Two cross members under the floor of a dry cabinet, 1,000 a year, join its body to four swivel castors and four levelling feet. Each fits between the floor's side skirts, 553.6 mm apart inside, and fills the 57.6 mm from the shell's lower edge up to the floor sheet, whose bends have a 1.2 mm inside radius; from mid-length, castors with 92 × 60 mm plates sit at ±230 mm, each on four M6 bolts spaced 72 mm along and 40 mm across, and M12 foot stems at ±72 mm. The full cabinet weighs 360 kg, and on uneven ground one castor can take half of it, 1,770 N, with its wheel touching the ground 32 mm off the swivel axis in any direction.

On uneven ground a single castor may load this member with 1,770 N, so it is a deep channel in 3 mm S235, open towards the floor. It is laser cut, folded, and powder coated after welding.

With the wheel swung inwards, the load acts 79 mm from the channel's end. That gives 140,000 N·mm and about 30 MPa at the castor holes. Bending of the web matters more. With the wheel swung across, one wall takes 1,640 N, 7.5 mm outside the castor plate's edge. Over the plate's 92 mm that makes about 90 MPa in 3 mm steel, but some 600 MPa in 1.2 mm.

The web is 78 mm wide, so the 60 mm plates lie on its flat part. Eight 8.7 mm holes take M6 clinch nuts, and two 15 mm holes let the M12 stems through to weld nuts. These are DIN 929 nuts, whose 14.8 mm centring collars enter the holes with 0.2 mm to spare; 14 mm holes would be 0.8 mm too small, and the nuts would not seat on the web. The walls' upper ends are cut back 3 mm to clear the floor's bends.

The part in OpenSCAD (millimetres):

```openscad
// Base channel.

$fn = 96;
eps = 0.01;

HEIGHT = 1830;
INNER_W = 556;
INNER_H = 1660;
SKIN = 1.2;
BASE_Z = 110;
FLOOR_Z = HEIGHT - SKIN - INNER_H;
CHANNEL_W = 78;
CHANNEL_T = 3;
CASTOR_X = 230;
CASTOR_BOLTS = [72, 40];
FOOT_X = 72;

length = INNER_W - 2 * SKIN;
height = FLOOR_Z - SKIN - BASE_Z;

// Rectangle that stands on y = 0, with its bottom corners rounded.
module round_bottomed(w, h, r) {
    hull() {
        for (x = [-1, 1])
            translate([x * (w / 2 - r), r])
                circle(r);
        translate([-w / 2, r])
            square([w, h - r]);
    }
}

// U section; bend is the inside radius in thicknesses.
module channel(w, depth, t, bend = 1) {
    difference() {
        round_bottomed(w, depth, bend * t + t);
        translate([0, t])
            round_bottomed(w - 2 * t, depth - t + eps, bend * t);
    }
}

module bar(length) {
    rotate([90, 0, 90])
        linear_extrude(length, center = true)
            children();
}

module hole(r) {
    translate([0, 0, -eps])
        cylinder(r = r, h = CHANNEL_T + 2 * eps);
}

difference() {
    bar(length)
        channel(CHANNEL_W, height, CHANNEL_T);

    // clears the floor's bends
    for (x = [-1, 1])
        translate([x * length / 2, 0, height])
            cube([6, CHANNEL_W + 2 * eps, 6], center = true);

    for (x = [-1, 1], i = [-1, 1], j = [-1, 1])
        translate([x * CASTOR_X + i * CASTOR_BOLTS[0] / 2, j * CASTOR_BOLTS[1] / 2, 0])
            hole(4.35);

    // takes the weld nuts' 14.8 mm collars
    for (x = [-1, 1])
        translate([x * FOOT_X, 0, 0])
            hole(7.5);
}
```
